- Holds a top roller of a tracked carrier above its track frame.
- The frame's beam is 60 mm wide, with a flat top. Take that top as z 0.
- The roller's bearing housing is a tube of 62 mm outside diameter and 84 mm length. It lies across the beam with its axis at z 60, and is welded in; its seats are bored afterwards.
- Two roller discs of 135 mm diameter turn at the ends of the housing, with 88 mm between them.
- Load: 1.5 kN downward when the track is pulled tight at peak drive. Allow the same sideways at the top of the discs, z 127.
- Mud and stones fall on it.
- Four per machine, 240 a year.

Downward load hardly matters here; the sideways push decides the thickness. It acts 127 mm above the beam, so the foot sees 1,500 x 127 = 190 N m. A foot 60 mm long and 20 mm thick has a section modulus of 4,000 mm3, and bends at 48 MPa. That is low for S355, and thick plate also gives the housing long, stiff welds.

The stand is one laser-cut profile, set on edge along the middle of the beam. A round seat of 31 mm radius takes the underside of the housing and fixes its height before welding. The seat's horns stop 10 mm below the axis, so the housing drops in from above. The profile widens from 60 mm at the beam to 76 mm at the horns, which leaves nearly 9 mm of steel at their tips. Open sides let mud fall away.

CAD program (CadQuery, mm):

```python
"""Roller stand.

The origin is on the housing's axis, in the middle of the plate. x runs along the beam, y points down to
the beam's top at y = 60, and z runs across the beam.
"""

import cadquery as cq

LOWER_TUBE_H = 50
UPPER_TUBE_H = 60
BEAM_UNDER = 210
BEAM_TOP = BEAM_UNDER + LOWER_TUBE_H
UPPER_TOP = BEAM_TOP + UPPER_TUBE_H
HANGER_T = 20
WHEEL_HOUSING = 62
ROLLER_Z = 380
reach = ROLLER_Z - UPPER_TOP
width = 60

toe = WHEEL_HOUSING / 2 + 7
housing = cq.Workplane("XY").circle(WHEEL_HOUSING / 2).extrude(HANGER_T / 2, both=True)
piece = (
    cq.Workplane("XY")
    .polyline([(-toe, 10), (toe, 10), (width / 2, reach), (-width / 2, reach)])
    .close()
    .extrude(HANGER_T / 2, both=True)
    .cut(housing)
)

result = piece
```
